This part spans a mower's height-adjusted cutter inside the hull. It carries the stepper that lifts the cutter and steadies the guide rods. Origin on the cutter's axis, x to the rear, z from the ground, mm.

- Stands on four hull bosses, tops at z 127: (-20, ±90), (67, ±58); 3.5 screws from above.
- Stepper on top at (62, 0), face at z 199: spigot 22 × 2, four M3 on a 31 square, lead screw downward. Thrust up to 100 N either way.
- Two rods, 8 across, at (0, ±66), upper ends at z 198. They must not bind if their spacing is slightly off.
- Cutter sleeves round the rods, 17.4 across, must stop hard at z 195.
- Sensor board under it: face at z 190, 2.9 screws at (27.5, 34) and (55.5, 34).
- The cutter motor's lead, 5 across, comes up the middle and turns off to the front at z 166 in mid-stroke, z 186 with the cutter at the top.
- Room: z 202, y ±101, x -40 to 95; two screw heads hang down to z 200.6 at (3, ±50).
- Yearly: 100,000.

A plate on four tall legs, with seats on both faces, suits one moulding. PP-GF30 is stiff enough for 100 N and cheap.

The plate is 3 mm thick with a rim round it that hangs 4 mm lower, like a shallow upturned tray, which stiffens it against the stepper's thrust. The legs are hollow: a 9 mm bore runs down to a 3 mm floor at z 127, so short screws hold at the hull and the walls stay thin.

Each rod ends in a blind seat. One is round. The other is a slot with 0.4 mm of float each way across the machine, so a small error in spacing does not bind the sleeves. The bosses round these seats are 16 mm across and reach down to z 195, where they are the upper stop.

The stepper sits in a 22.2 mm hole with four screw holes. The motor's lead bends forward under the plate, and a 44 mm opening in the middle gives the bend spare height at the top of the stroke. Two posts carry the sensor board at z 190.

The model, in OpenSCAD:

```openscad
// Bridge.

$fn = 96;
eps = 0.01;

WALL = 3;
DRAFT = 1;
SIDES = [-1, 1];
BIG_CLEAR = 3.9;
SMALL_PILOT = 2.3;
SMALL_BOSS = 6.4;
CUT_STROKE = 20;
SLEEVE_Z = [137, 175];
ROD_Y = 66;
ROD_D = 8;
ROD_Z = 108;
ROD_L = 90;
ROD_FLOAT = 0.4;
SCREW_X = 62;
STEPPER_HOLES = 31;
HOME_MAGNET = [44, 34];
BRIDGE_Z = 196;
BRIDGE_FOOT = 127;
BRIDGE_LEGS = [[-20, 90], [67, 58]];
HALL_HOLES = 14;
HALL_X = 2.5;
HOME_HALL_Z = 190;

function lean(height) = abs(height) * tan(DRAFT);

function unit(v) = v / norm(v);

// Each point and its mirror image in y = 0.
function pairs(points) = [for (p = points, s = SIDES) [p[0], s * p[1]]];

// A symmetric outline from its half; each corner is [x, y, radius].
function whole(half) = concat(
    half,
    [for (k = [len(half) - 1 : -1 : 0]) [half[k][0], -half[k][1], half[k][2]]]
);

// The centre of the arc that rounds corner k.
function arc_centre(corners, k) =
    let (
        n = len(corners),
        before = corners[(k + n - 1) % n],
        corner = corners[k],
        after = corners[(k + 1) % n],
        p = [corner[0], corner[1]],
        a = unit(p - [before[0], before[1]]),
        b = unit([after[0], after[1]] - p)
    )
    p + unit(b - a) * corner[2] * 2 / norm(a + b);

// A drafted cone from root to tip, with radius r at the tip.
module taper(r, root, tip) {
    wide = r + lean(tip - root);
    translate([0, 0, min(root, tip)])
        cylinder(h = abs(tip - root),
                 r1 = root < tip ? wide : r,
                 r2 = root < tip ? r : wide);
}

// A convex outline drawn from its root to its tip, narrowing on the way.
module drafted(corners, root, tip, grow = 0) {
    hull()
        for (k = [0 : len(corners) - 1])
            translate(arc_centre(corners, k))
                taper(corners[k][2] + grow - lean(tip - root), root, tip);
}

// Drafted round posts, d across at the tip.
module posts(points, d, root, tip) {
    for (p = points)
        translate(p) taper(d / 2, root, tip);
}

module rods(points, d, z0, z1) {
    for (p = points)
        translate([p[0], p[1], z0]) cylinder(h = z1 - z0, d = d);
}

ROD_PLACES = pairs([[0, ROD_Y]]);

// Blind seats of the guide rods. The right rod floats sideways, so that the two cannot bind.
module rod_seats(z0, z1) {
    r = ROD_D / 2 + 0.05;
    rods([ROD_PLACES[0]], 2 * r, z0, z1);
    translate([0, ROD_Y, z0])
        linear_extrude(z1 - z0)
            offset(r = ROD_D / 2)
                square([2 * r - ROD_D, 2 * (r + ROD_FLOAT) - ROD_D], center = true);
}

STEPPER_SCREWS = [for (a = SIDES, b = SIDES) [SCREW_X + a * STEPPER_HOLES / 2, b * STEPPER_HOLES / 2]];

module bridge() {
    top = BRIDGE_Z + WALL;
    legs = pairs(BRIDGE_LEGS);
    plan = whole([[-32, 101, 10], [-13, 100, 10], [80, 66, 11], [86, 20, 20]]);
    halls = [for (s = SIDES) [HOME_MAGNET[0] - HALL_X + s * HALL_HOLES, HOME_MAGNET[1]]];

    difference() {
        union() {
            difference() {
                drafted(plan, top, BRIDGE_Z - 4);
                drafted(plan, BRIDGE_Z - 5, BRIDGE_Z, grow = -2.2);
            }
            posts(legs, 14, top, BRIDGE_FOOT);
            posts(ROD_PLACES, 16, BRIDGE_Z + 1, SLEEVE_Z[1] + CUT_STROKE);
            posts(ROD_PLACES, 13, top - 1, top + 1.5);
            posts(halls, SMALL_BOSS, BRIDGE_Z + 1, HOME_HALL_Z);
        }

        posts(legs, 9, top + eps, BRIDGE_FOOT + WALL);
        rods(legs, BIG_CLEAR, BRIDGE_FOOT - eps, top + eps);
        rod_seats(BRIDGE_Z - 5, ROD_Z + ROD_L + 0.3);
        rods(halls, SMALL_PILOT, HOME_HALL_Z - eps, top + eps);

        rods([[SCREW_X, 0]], 22.2, BRIDGE_Z - eps, top + eps);
        rods(STEPPER_SCREWS, 3.4, BRIDGE_Z - eps, top + eps);
        rods([[0, 0]], 44, BRIDGE_Z - eps, top + eps);
    }
}

bridge();
```
